A lamp mast's height lock needs a body at the top of its outer tube. Heights are from that tube's end.

- Outer tube: 32 mm, 1 mm wall, coated 0.06 mm thick, with two opposite 8 mm holes centred 25 mm below the end.
- Inner tube: 26.9 mm, slides through.
- A split ring grips the inner tube when pushed down a taper. It is 28.6 mm across at its lower end, 4 mm up, and widens by 0.5 mm per mm of height. Its 7.5 mm wide key reaches 15.7 mm from the axis. It may sink 2 mm further.
- A hand collar pushes the ring. Its right-hand internal thread has 3 mm pitch, 36.3 mm across the crests and 38.1 mm across the roots, from 5 mm below to 7 mm above the end. Its skirt, about 38.8 mm inside, reaches 30 mm below.
- Loads: 125 N down, 3 N·m from the collar, 45 N upward when the stand is lifted.
- 20,000 a year; fitted without tools.

One moulding has to join tube, thread and taper, so I use glass-filled nylon (PA6-GF30), with the thread moulded in.

The tube's end stands on the floor of a 30 mm deep socket, so the mast's load goes straight into steel. Above it a 14 degree cone opens from 27.6 to 32.6 mm, with a groove for the key. It starts 2 mm below the ring, which is the room for wear.

Two tongues, 13 mm wide and 25 mm long, carry barbs that snap 0.8 mm into the tube's holes. I estimate 1.4% of strain at most. The barbs are 7.8 mm wide, to hold the collar's torque: 3 N·m on two barbs at a radius of 15.6 mm is 96 N each, or 22 MPa on the 4.4 mm² that a barb's side has in its hole. They are only 7.2 mm high, which leaves 0.4 mm above and below for the coat and the tube's sawn length.

A band round the foot, 37.8 mm across, leaves about 0.5 mm to the skirt. That is less than the barbs' depth, so they can't spring out.

CAD program (CadQuery, mm):

```python
"""Lower sleeve. Heights are from its foot, 30 mm below the outer tube's end."""

from math import radians, tan
import cadquery as cq

DRAFT = 0.6  # on mouldings
SLOPE = tan(radians(DRAFT))
OUTER_D = 32
MIDDLE_D = 26.9
PEG_D = 8
LOWER_LOCK = (OUTER_D, MIDDLE_D, 0.9)
LOCK_PITCH = 3
THREAD_Z = 26
THREAD_TURNS = 4
THREAD_PLAY = 0.15
SOCKET_H, SOCKET_PLAY, SLEEVE_H, SLEEVE_WALL, BAND_H = 30, 0.1, 42, 2, 8
TONGUE_W, TONGUE_H, TONGUE_SLIT, BARB, BARB_Z = 13, 25, 5, 0.8, 5
BARB_RELIEF = 0.3  # off a barb's top and bottom, for the tube's coat and sawn length
COLLET_Z = 34
COLLET_SLOPE = 0.25
TAKE_UP = 2  # a collar can go so much further down, for a thin tube or a worn collet


def turned(*points):
    """A ring or disc from its half section (r, z)."""
    return cq.Workplane("XZ").polyline(points).close().revolve(360, (0, 0, 0), (0, 1, 0))


def ridge(root, crest, z, turns):
    """Turns of a coarse right-hand thread with flanks of 30 degrees, from z upward."""
    depth, flank = crest - root, tan(radians(30))
    tip = LOCK_PITCH / 4 - THREAD_PLAY / 3 - abs(depth) / 2 * flank
    foot, base = crest - 1.25 * depth, tip + 1.25 * abs(depth) * flank
    helix = cq.Workplane(obj=cq.Wire.makeHelix(LOCK_PITCH, LOCK_PITCH, root))
    turn = (
        cq.Workplane("XZ")
        .polyline([(foot, base), (crest, tip), (crest, -tip), (foot, -base)])
        .close()
        .sweep(helix, isFrenet=True)
    )
    return cq.Workplane().newObject(
        [turn.val().moved(cq.Location((0, 0, z + k * LOCK_PITCH))) for k in range(turns)]
    )


def cone_r(big, z):
    """Radius of the cone between sleeve and collet."""
    return big / 2 + 0.3 - (SLEEVE_H - z) * COLLET_SLOPE


def sleeve_hollows(big, small):
    """The socket for the tube, and the cone with a groove down to each barb."""
    r, bore, floor = big / 2 + SOCKET_PLAY, small / 2 + 0.25, COLLET_Z - TAKE_UP
    low = (PEG_D + 0.5) / 2
    high = low + (SLEEVE_H - BARB_Z) * SLOPE
    blade = (
        cq.Workplane("XZ")
        .polyline([(-low, BARB_Z), (low, BARB_Z), (high, SLEEVE_H), (-high, SLEEVE_H)])
        .close()
        .extrude(big, both=True)
    )
    socket = turned((0, 0), (r + SOCKET_H * SLOPE, 0), (r, SOCKET_H), (0, SOCKET_H)).cut(blade)
    cone = (
        turned((0, BARB_Z), (r, BARB_Z), (r + (SLEEVE_H - BARB_Z) * SLOPE, SLEEVE_H), (0, SLEEVE_H))
        .intersect(blade)
        .union(turned((0, SOCKET_H), (bore, SOCKET_H), (bore, floor - 0.3), (cone_r(big, floor), floor),
                      (cone_r(big, SLEEVE_H), SLEEVE_H), (0, SLEEVE_H)))
    )
    return socket, cone


def make_sleeve(big, small, depth):
    """It carries the thread and the cone. Two barbs snap into the tube, and the collar's skirt keeps them there."""
    root, tip = big / 2 + SLEEVE_WALL, big / 2 - BARB

    # they fill their holes sideways, against the collar's torque
    upper, lower = (
        cq.Workplane("XZ", origin=(0, 0, BARB_Z + shift))
        .circle(PEG_D / 2 - 0.1)
        .extrude((big + SLEEVE_WALL) / 2, both=True)
        for shift in (BARB_RELIEF, -BARB_RELIEF)
    )
    barbs = upper.intersect(lower).cut(
        turned((0, 0), (big / 2 + 0.8, 0), (tip, BARB_Z - 1), (tip + 0.1, TONGUE_H), (0, TONGUE_H))
    )

    slits = (
        cq.Workplane("XZ")
        .rarray(TONGUE_W + TONGUE_SLIT, 1, 2, 1)
        .slot2D(2 * TONGUE_H, TONGUE_SLIT, 90)
        .extrude(big, both=True)
    )

    socket, cone = sleeve_hollows(big, small)
    return (
        turned((0, 0), (root + depth, 0), (root + depth, BAND_H - 2), (root, BAND_H), (root, SLEEVE_H), (0, SLEEVE_H))
        .union(ridge(root, root + depth, THREAD_Z, THREAD_TURNS))
        .cut(socket)
        .cut(cone)
        .union(barbs)
        .cut(slits)
    )


result = make_sleeve(*LOWER_LOCK)
```
